In the hollow vertical axis of a robot arm, a fixed tube has to keep a 28 mm cable bundle off the turning parts and hold the grease in. Heights count from the underside of the base's deck: the deck has a 40 mm bore, 12 mm deep, with four M5 threads round it on a 54 mm circle; a sleeve of 44 mm bore turns round the tube above; a 40 x 62 x 7 mm lip seal sits from 139 to 146 mm; and a cable saddle begins at 146 mm, with a 41 mm recess 5 mm deep. Each mouth takes a nylon liner for a 34 mm hole, with a 2 mm flange. The seal turns ±170° at up to 140°/s, and we build 300 a year.

Bore and seal are both 40 mm, so one straight outside diameter of 39.95 mm serves both and leaves 2 mm to the turning sleeve. The tube ends 148 mm above the deck's underside, 2 mm past the seal. A cone, 3 mm long and 1.5 mm deep, leads it into the lip from below.

A 66 by 6 mm flange takes the four M5 screws. An O-ring groove, 3.3 mm wide and 2 mm deep, lies inside the deck's bore and stops grease from creeping down. With the 34 mm bore that the liners need, only 1 mm of wall is left under the groove. I accept that, since the tube carries no load but the cables' rubbing.

C45 turns smooth, but turning leaves a fine spiral that can pump grease past the lip. So the seal's track, from 139 mm up to the cone at 145 mm, is plunge-ground after turning, to Ra 0.2 to 0.8 µm. The bar is drilled and then turned against the tailstock, because the tube is long and thin. The flange holes are drilled on the mill.

CAD program (build123d, mm):

```python
"""Swing guard tube. The flange's lower face lies on z = 0, so the deck's underside is at z = 6."""

import math
from typing import NamedTuple
from build123d import *

LEAD = 0.5  # lead-in chamfer of turned pieces and seats
SLIP = 0.05  # comes off a shaft that slides into its bore
PITCHES = {3: 0.5, 4: 0.7, 5: 0.8, 6: 1, 8: 1.25, 10: 1.5, 12: 1.75, 16: 2}  # ISO metric coarse
CLEAR = {3: 3.4, 4: 4.5, 5: 5.5, 6: 6.6, 8: 9, 10: 11, 12: 13.5, 16: 18}  # clearance holes


class Holes(NamedTuple):
    """Like holes. Each place has its origin in the mouth and its z out of the metal."""

    places: list
    d: float
    depth: float
    kind: str = "drill"  # drill, ream, jig ream (to its floor), sink (flat floor), bore (milled), seat (bored to fit), tap (blind), tap through, slot
    pitch: float = 0  # of a fine thread
    lead: tuple = (LEAD, LEAD)  # of a seat
    run: float = 0  # of a slot, along the place's x


class Turned(NamedTuple):
    """A turned piece: steps (diameter, length) from z = 0 upward."""

    outside: list
    inside: list
    cone: str = ""  # the end, "+Z" or "-Z", that is pushed through a lip seal
    pilots: int = 0  # steps at that end, ahead of the seal's journal


def spot(way, level, u=0, v=0):
    """The plane that looks along way ("+X" to "-Z") at that level; u and v are its other two coordinates."""
    k, origin, normal = "XYZ".index(way[1]), [u, v], [0, 0, 0]
    origin.insert(k, level)
    normal[k] = 1 if way[0] == "+" else -1
    return Plane(origin, x_dir=(1, 0, 0) if k else (0, 1, 0), z_dir=normal)


def spots(way, level, points):
    return [spot(way, level, *point) for point in points]


def polar(r, angle, at=(0, 0)):
    return at[0] + r * math.cos(math.radians(angle)), at[1] + r * math.sin(math.radians(angle))


def circle_of(d, count, start=0, at=(0, 0)):
    return [polar(d / 2, start + 360 * k / count, at) for k in range(count)]


def outline(corners):
    """A face through corners (u, v) or (u, v, radius)."""
    clockwise = sum(a[0] * b[1] - a[1] * b[0] for a, b in zip(corners, corners[1:] + corners[:1])) < 0
    with BuildSketch() as shape:
        Polygon(*[corner[:2] for corner in corners[:: -1 if clockwise else 1]], align=None)
        for u, v, *radius in corners:
            if radius:
                fillet(shape.vertices().sort_by_distance((u, v, 0))[0], radius[0])
    return shape.sketch


def spun(rows, plane=Plane.XY):
    """The solid that rows (r, z) or (r, z, radius) sweep about the plane's z."""
    with BuildPart() as body:
        revolve(Plane.XZ * outline(rows), axis=Axis.Z)
    return body.part.moved(plane.location)


def pitch_of(holes):
    return holes.pitch or PITCHES[holes.d]


def pilot_of(holes):
    """Diameter and depth of the hole that is drilled before a blind thread is tapped, or a hole is reamed."""
    if holes.kind == "ream":
        return holes.d - 0.2, holes.depth + 3
    return holes.d - pitch_of(holes), holes.depth + 3 * pitch_of(holes)


def slot_room(r, run, depth):
    with BuildPart() as room:
        with BuildSketch():
            SlotCenterPoint((run / 2, 0), (0, 0), 2 * r)
        extrude(amount=-depth)
    return room.part


def cut(*patterns):
    """Drills, bores or taps each pattern in the part that is being built. Threads are plain, at the major diameter."""
    for holes in patterns:
        r, depth = holes.d / 2, holes.depth
        rows = [(r + holes.lead[0], 0), (r, -holes.lead[1])] if holes.kind == "seat" else [(r, 0)]
        rows.append((r, -depth))
        if holes.kind in ("tap", "ream"):
            core, depth = pilot_of(holes)
            rows += [(core / 2, -holes.depth), (core / 2, -depth)]
        tool = slot_room(r, holes.run, depth) if holes.kind == "slot" else spun([(0, 0), *rows, (0, -depth)])
        add([tool.moved(place.location) for place in holes.places], mode=Mode.SUBTRACT)


def seal_cone(d):
    """The DIN 3760 cone that leads a shaft of that diameter into its lip seal: across, along."""
    return (1.5, 3) if d <= 40 else (2, 4)


def end_leads(shape, end):
    """The lead-ins outside that end of a turned piece that are more than a chamfer, by their step's number from that end."""
    journal, _ = shape.outside[:: -1 if end == "+Z" else 1][shape.pilots]
    return {shape.pilots: seal_cone(journal)} if shape.cone == end else {}


def contour(steps, inside=False, first={}, last={}):
    """Points (diameter, z) along turned steps, with a lead-in on each edge that stands out."""
    points, z, way = [], 0, -1 if inside else 1
    for k, (d, length) in enumerate(steps):
        before, after = (steps[j][0] if 0 <= j < len(steps) else d - 9 * way for j in (k - 1, k + 1))
        across, along = first.get(k, (LEAD, LEAD))
        points += [(d - 2 * across * way, z), (d, z + along)] if (d - before) * way > 0 else [(d, z)]
        z += length
        across, along = last.get(len(steps) - 1 - k, (LEAD, LEAD))
        points += [(d, z - along), (d - 2 * across * way, z)] if (d - after) * way > 0 else [(d, z)]
    return points


def half_section(shape):
    outside = contour(shape.outside, False, end_leads(shape, "-Z"), end_leads(shape, "+Z"))
    inside = contour(shape.inside, True) or [(0, 0), (0, length_of(shape))]
    return Plane.XZ * outline([(d / 2, z) for d, z in outside + inside[::-1]])


def length_of(shape):
    return sum(length for _, length in shape.outside)


def passing(way, level, points, size, depth):
    """Clearance holes for screws of that size."""
    return Holes(spots(way, level, points), CLEAR[size], depth)


SWING_TUBE_D, TUBE_SCREWS = 40, circle_of(54, 4)  # guards the cables in axis 1
ORING_GROOVE = (3.3, 2)
SWING_TUBE, SWING_TUBE_GROOVE = Turned([(66, 6), (SWING_TUBE_D - SLIP, 148)], [(34, 154)], "+Z"), 11
SWING_TUBE_HOLES = passing("-Z", 0, TUBE_SCREWS, 5, 6)


def turned(shape, *holes):
    with BuildPart() as piece:
        revolve(half_section(shape), axis=Axis.Z)
        cut(*holes)
    return piece.part


def ring_groove(d, z):
    """The groove for an O-ring on a spigot of that diameter."""
    width, depth = ORING_GROOVE
    return spun([(d / 2 - depth, z), (d / 2 + 1, z), (d / 2 + 1, z + width), (d / 2 - depth, z + width)])


with BuildPart() as tube:
    add(turned(SWING_TUBE, SWING_TUBE_HOLES))
    add(ring_groove(SWING_TUBE_D, SWING_TUBE_GROOVE), mode=Mode.SUBTRACT)

result = tube.part
```
